Technicians reach a UAV's electronics through an opening in the starboard side of the fuselage, and this part closes it flush. The opening runs from station 800 to 893 and from 29 mm below to 60 above the fuselage axis, with 8 mm corners, in a skin whose half width falls from 91 to 83 mm over that length. A ledge behind it lies 1.22 mm under the skin's outer face and has pilot holes for 2.2 mm tapping screws, 6 mm in from the front and rear edges and 5 mm in from the upper and lower ones; the load is only the slipstream at 110 km/h, and 200 are needed a year.

The hatch must follow a skin that curves both ways, and it carries almost nothing. I sinter it in nylon, which gives the curve without a tool, and paint the outside.

Its outer face is the fuselage's own surface. It is 1.2 mm thick, so it lies flush when it rests on the ledge. All round it is 0.5 mm smaller than the opening, 92 by 88 mm with 7.5 mm corners, which leaves room for paint and for the spread of a sintered part.

Four plain holes of 2.5 mm let the 2.2 mm screws pass freely. Each is drilled square to the skin at its own place, so the heads sit flat although the surface turns from corner to corner.

The model, in CadQuery:

```python
"""Side hatch."""

from math import ceil, cos, radians, sin, tan
import cadquery as cq

BOND = 0.12  # bond line
WALL = 1.1
DRAFT = 1.5  # where back and belly run flat into the seam
HULL = [  # station, half width, belly, back, fullness of the back, fullness of the belly
    (-93, 66.5, 66.5, 66.5, 2, 2), (-101, 67.8, 67.8, 67.8, 2, 2), (-109, 69.1, 69.1, 69.1, 2, 2),
    (-150, 76, 73, 79, 2.15, 2.35), (-210, 83.5, 76, 88, 2.3, 2.8), (-300, 89.5, 79, 91, 2.4, 3.5),
    (-380, 91, 80, 89, 2.45, 4), (-600, 91, 80, 78, 2.65, 4), (-780, 91, 80, 78, 2.65, 4),
    (-870, 86, 79.5, 75, 2.45, 3.7), (-950, 73, 74, 66, 2.3, 3.1), (-1030, 57, 64, 52, 2.15, 2.4),
    (-1100, 46, 52, 43, 2, 2.1), (-1176, 39, 40, 38.5, 2, 2), (-1205, 37, 37, 37, 2, 2),
    (-1270, 35, 35, 35, 2, 2), (-1455, 35, 35, 35, 2, 2)]
SIDE_HATCH, SIDE_HATCH_R = ((-893, -800), (-29, 60)), 8  # x and z, on the starboard side


def hull_row(x):
    """The row of HULL at a station, on curves that never overshoot."""
    k = max(0, min(sum(row[0] >= x for row in HULL) - 1, len(HULL) - 2))
    step = HULL[k + 1][0] - HULL[k][0]
    t, row = (x - HULL[k][0]) / step, []
    for i in range(1, 6):
        p, q, r = ((HULL[j + 1][i] - HULL[j][i]) / (HULL[j + 1][0] - HULL[j][0]) for j in (max(k - 1, 0), k, min(k + 1, len(HULL) - 2)))
        a, b = (2 * u * v / (u + v) * step if u * v > 0 else 0 for u, v in ((p, q), (q, r)))
        row.append((1 + 2 * t) * (1 - t) ** 2 * HULL[k][i] + t * (1 - t) ** 2 * a + t * t * (3 - 2 * t) * HULL[k + 1][i] + t * t * (t - 1) * b)
    return row


def hull_point(x, angle):
    """On the port side: angle -90 is the keel, 0 the widest line, 90 the spine."""
    half, belly, back, n_back, n_belly = hull_row(x)
    high, n = (back, n_back) if angle >= 0 else (belly, n_belly)
    c, s = abs(cos(radians(angle))), sin(radians(angle))
    k = (c ** n + abs(s) ** n) ** (-1 / n)
    return cq.Vector(x, half * c * k, (high - tan(radians(DRAFT)) * min(n - 2, 1) * half * c * k) * s * k)


def hull_normal(x, angle):
    around = hull_point(x, min(angle + 0.1, 90)) - hull_point(x, max(angle - 0.1, -90))
    normal = around.cross(hull_point(x + 0.5, angle) - hull_point(x - 0.5, angle))
    return cq.Vector(normal.x, normal.y if abs(angle) < 90 else 0, normal.z).normalized()


def hull_angle(x, z):
    """Where the side is z high."""
    low, high = -90, 90
    for _ in range(24):
        middle = (low + high) / 2
        low, high = (middle, high) if hull_point(x, middle).z < z else (low, middle)
    return low


def hull_curve(x, inset, side=1):
    """Half a section: up the port side, or down the starboard side."""
    points = []
    for k in range(25):
        point, normal = hull_point(x, 7.5 * k - 90), hull_normal(x, 7.5 * k - 90)
        point -= cq.Vector(0, normal.y, normal.z) * (inset / (1 - normal.x ** 2))
        points.append(cq.Vector(x, 0 if k in (0, 24) else side * point.y, point.z))
    return cq.Edge.makeSpline(points[::side], parameters=list(range(25)))


def hull(xs, inset=0):
    """A length of the fuselage as a solid, that far inside its outer face."""
    front, rear = max(xs), min(xs)
    count = max(3, ceil((front - rear) / 17))
    stations = [front + (rear - front) * k / count for k in range(count + 1)]
    return cq.Solid.makeLoft([cq.Wire.assembleEdges([hull_curve(x, inset), hull_curve(x, inset, -1)]) for x in stations])


def side_screw(x, z, d, depth, over=1, lift=0.05):
    """A screw hole square to the starboard side."""
    angle = hull_angle(x, z)
    point, normal = (cq.Vector(v.x, -v.y, v.z) for v in (hull_point(x, angle), hull_normal(x, angle)))
    return cq.Solid.makeCylinder(d / 2, depth + over, point + normal * (lift - depth), normal)


LINING = WALL + BOND
SIDE_SCREWS = [(x + way * 6, z + up * 5) for x, way in zip(SIDE_HATCH[0], (1, -1)) for z, up in zip(SIDE_HATCH[1], (1, -1))]

xs, zs = SIDE_HATCH
hatch = (
    cq.Workplane("XZ", origin=(sum(xs) / 2, -30, sum(zs) / 2))
    .rect(xs[1] - xs[0] - 1, zs[1] - zs[0] - 1)
    .extrude(70)
    .edges("|Y")
    .fillet(SIDE_HATCH_R - 0.5)
    .intersect(cq.Workplane(obj=hull((xs[0] - 5, xs[1] + 5))))
    .cut(cq.Workplane(obj=hull((xs[0] - 5, xs[1] + 5), LINING - 0.02)))
)
for x, z in SIDE_SCREWS:
    hatch = hatch.cut(cq.Workplane(obj=side_screw(x, z, 2.5, 3)))

result = hatch
```
